- Divides a control box: air valves above, 230 V parts and a circuit board below. It keeps oil mist and loose hoses off the mains side.
- Datum: the inner face of the box's back wall, at the middle of its width.
- Box: folded 1.5 mm aluminium sheet, 212 mm wide inside; its side walls reach 126.5 mm forwards.
- Lids: 216 mm wide inside, they close the front 150 mm from the datum and come off separately for each room.
- Leads: two bundles of eight or nine 3 mm leads pass upwards, 74.5 mm from the back wall, at 74.5 mm to one side of the middle and 37.5 mm to the other. They must not chafe.
- No load but its own weight and hoses, which are 4 to 8 mm thick. It stays in for life. 300 a year.

A shelf that is never removed needs no screws, and screws here could fall into the mains room. I fold it from the same 1.5 mm 5052 as the box, so that it can be spot welded in and powder coated with it.

Two flanges, 15.5 mm tall, turn up along the side walls and take the welds. They stop short of the box's front edge, but the shelf itself runs on to 148 mm. It thus divides the space inside the lids too, and leaves about 2 mm before them. In front of the flanges, from 127 mm forwards, it is 212 mm wide, so the lids slide past its edges with 2 mm free at each side. If it kept the 206 mm that it has between the bends, 5 mm would stay open at each side, and a loose 4 mm hose could slip through to the mains side. A 2 mm relief slot parts each flange's end from the wider front, so that the flange bends without tearing it.

Two 20 mm holes at the leads' places take rubber grommets. Bundles of eight or nine leads fit through them without touching the sheet's edge. The blank is a simple laser cut with two bends, which suits 300 a year without any tool.

The model, in FreeCAD:

```python
"""Partition. Its origin is on the shelf's underside, 0.2 mm in front of the datum; forwards is -x and up is z. BOX, PARTITION and RISERS are places in the whole product."""

import math
import FreeCAD as App
import Part
from FreeCAD import Vector

SHEET = 1.5
BEND_R = 1.5
SEAM = 0.2
BOX = Vector(-62, 37.5, 439)  # middle of the back wall's outer face
BOX_SIZE = (215, 472, 128)
PARTITION, PARTITION_L, PARTITION_FLANGE = Vector(BOX.x - SHEET - SEAM, BOX.y, 401.5), 148, 15.5
RISERS = [(-138, 112), (-138, 0)]  # (x, y) of the two bundles of leads, one on each side of the middle
GROMMET_HOLE = 20
FRONT_SLOT = 2  # relief between each flange's end and the wider front


def block(x, y, z):
    return Part.makeBox(max(x) - min(x), max(y) - min(y), max(z) - min(z), Vector(min(x), min(y), min(z)))


def channel(x, width, depth, r, t=SHEET):
    """The section, at x, of a sheet folded up at both sides."""
    w = width / 2
    h = r + t
    c = w - h  # the bends' centres are at y = -c and c, z = h
    k = math.sqrt(0.5)

    def line(a, b):
        return Part.LineSegment(Vector(x, *a), Vector(x, *b)).toShape()

    def arc(a, b, d):
        return Part.Arc(Vector(x, *a), Vector(x, *b), Vector(x, *d)).toShape()

    return Part.Face(Part.Wire([
        line((-c, 0), (c, 0)),
        arc((c, 0), (c + h * k, h - h * k), (w, h)),
        line((w, h), (w, depth)),
        line((w, depth), (w - t, depth)),
        line((w - t, depth), (w - t, h)),
        arc((w - t, h), (c + r * k, h - r * k), (c, t)),
        line((c, t), (-c, t)),
        arc((-c, t), (-c - r * k, h - r * k), (t - w, h)),
        line((t - w, h), (t - w, depth)),
        line((t - w, depth), (-w, depth)),
        line((-w, depth), (-w, h)),
        arc((-w, h), (-c - h * k, h - h * k), (-c, 0)),
    ]))


width, bend = BOX_SIZE[0] - 2 * SHEET, BEND_R + SHEET
sheet = block((-PARTITION_L, 0), (bend - width / 2, width / 2 - bend), (0, SHEET))
front = block((-PARTITION_L, bend - BOX_SIZE[2] - FRONT_SLOT), (-width / 2, width / 2), (0, SHEET))  # wider inside the lids, so that no hose slips past
flanges = channel(bend - BOX_SIZE[2], width, PARTITION_FLANGE, BEND_R).extrude(Vector(BOX_SIZE[2] - 2 * bend, 0, 0))
partition = sheet.fuse([front, flanges]).removeSplitter()
for x, y in RISERS:
    partition = partition.cut(Part.makeCylinder(GROMMET_HOLE / 2, SHEET, Vector(x, y, PARTITION.z) - PARTITION))

result = partition
Part.show(result)
```
